Design the rear arc runner for one pole of a 10 kA miniature circuit breaker. It takes the arc from the opening contact and leads it down behind a stack of splitter plates. Positions are x forward from the rail, y up from the case's middle.

- Bimetal: the runner joins its root electrically, on the underside at y 22.0, x 4.1 to 7.0, 6 mm wide.
- Case rib under the bimetal: x 14 to 24, underside y 20.3.
- Moving contact: its nose passes x 20.7 at y 11.3 and rests at x 21.6, y 13.8, with its own gap 5.8 mm open.
- Side liners: 6.6 mm apart.
- Splitters: first face x 3.7, y -6 to -24. Rear wall: x 1.4. Front runner: x 23.8.
- Lower end: case slot 1.1 x 6.2 mm, centred on x 1.9, y -24.2 to -26.4.
- Current: only during a fault, about 70,000 A²s (estimate).
- Quantity: 1,500,000 a year.

**Material.** The runner carries current only during a fault, so steel strip will do. It melts far above copper and welds readily to the bimetal. At 6 x 0.8 mm, one fault warms it by (70,000 / 4.8²) x 0.00013 / 0.0036 = 110 K. It is stamped and bent in one die, then copper plated against rust.

**Shape, from the top.**
- A flat under the bimetal's root takes the weld.
- The strip then drops at 25 degrees, which takes it about 1.4 mm clear of the case rib.
- An upright face at x 19.4 stands opposite the contact's nose. The nose passes about 1.3 mm away and rests 2.2 mm off, much less than the 5.8 mm contact gap, so the arc can jump across.
- From there it slopes back to the rear wall, and the arc lengthens toward the chute's full 21.5 mm between runners.
- The straight tail stands 1.4 mm from the first splitter and 0.1 mm from the wall behind. Its end sits 1.4 mm deep in the slot.

Every bend has an inside radius of one thickness.

The model, in FreeCAD:

```python
"""Arc runner."""

import math
import FreeCAD as App
import Part
from FreeCAD import Vector

PLATE_T = 1.2
STRIP_W = 6
BIMETAL_X = (4.1, 35.5)
BIMETAL_Y = 22.6
BIMETAL_T = 0.6
BIMETAL_LAP = 2.9
RUNNER_T, RUNNERS_X, HORN_X = 0.8, (1.9, 24.3), 19
LAP_END = Vector(BIMETAL_X[0] + BIMETAL_LAP, BIMETAL_Y + PLATE_T / 2, 0)
RUNNER_Y, RUNNER_END = BIMETAL_Y - BIMETAL_T - RUNNER_T / 2, -25.6
RUNNER_LINE = [(BIMETAL_X[0], RUNNER_Y), (LAP_END.x, RUNNER_Y), (HORN_X, 16), (HORN_X, 11.5), (RUNNERS_X[0], -2), (RUNNERS_X[0], RUNNER_END)]


def band(line, thickness, radius=None):
    """The edge view of a bent strip; the inside radius is one thickness unless given."""
    bend = (radius or thickness) + thickness / 2
    points = [Vector(x, y, 0) for x, y in line]
    ways = [(q - p).normalize() for p, q in zip(points, points[1:])]
    lefts = [Vector(-w.y, w.x, 0) for w in ways]
    edges, starts, ends = [], [], []
    for offset in (thickness / 2, -thickness / 2):
        start = points[0] + lefts[0] * offset
        starts.append(start)
        for i, corner in enumerate(points[1:-1]):
            # the bend's centre lies to the left (1) or right (-1) of the line
            side = 1 if ways[i].cross(ways[i + 1]).z > 0 else -1
            setback = bend * math.tan(ways[i].getAngle(ways[i + 1]) / 2)
            centre = corner - ways[i] * setback + lefts[i] * (side * bend)
            r = bend - side * offset
            arc_start = centre - lefts[i] * (side * r)
            arc_mid = centre + (corner - centre).normalize() * r
            arc_end = centre - lefts[i + 1] * (side * r)
            edges.append(Part.LineSegment(start, arc_start).toShape())
            edges.append(Part.Arc(arc_start, arc_mid, arc_end).toShape())
            start = arc_end
        end = points[-1] + lefts[-1] * offset
        ends.append(end)
        edges.append(Part.LineSegment(start, end).toShape())
    edges.append(Part.LineSegment(*starts).toShape())
    edges.append(Part.LineSegment(*ends).toShape())
    return Part.Face(Part.Wire(Part.sortEdges(edges)[0]))


outline = band(RUNNER_LINE, RUNNER_T)
runner = outline.translated(Vector(0, 0, -STRIP_W / 2)).extrude(Vector(0, 0, STRIP_W))

result = runner
Part.show(result)
```
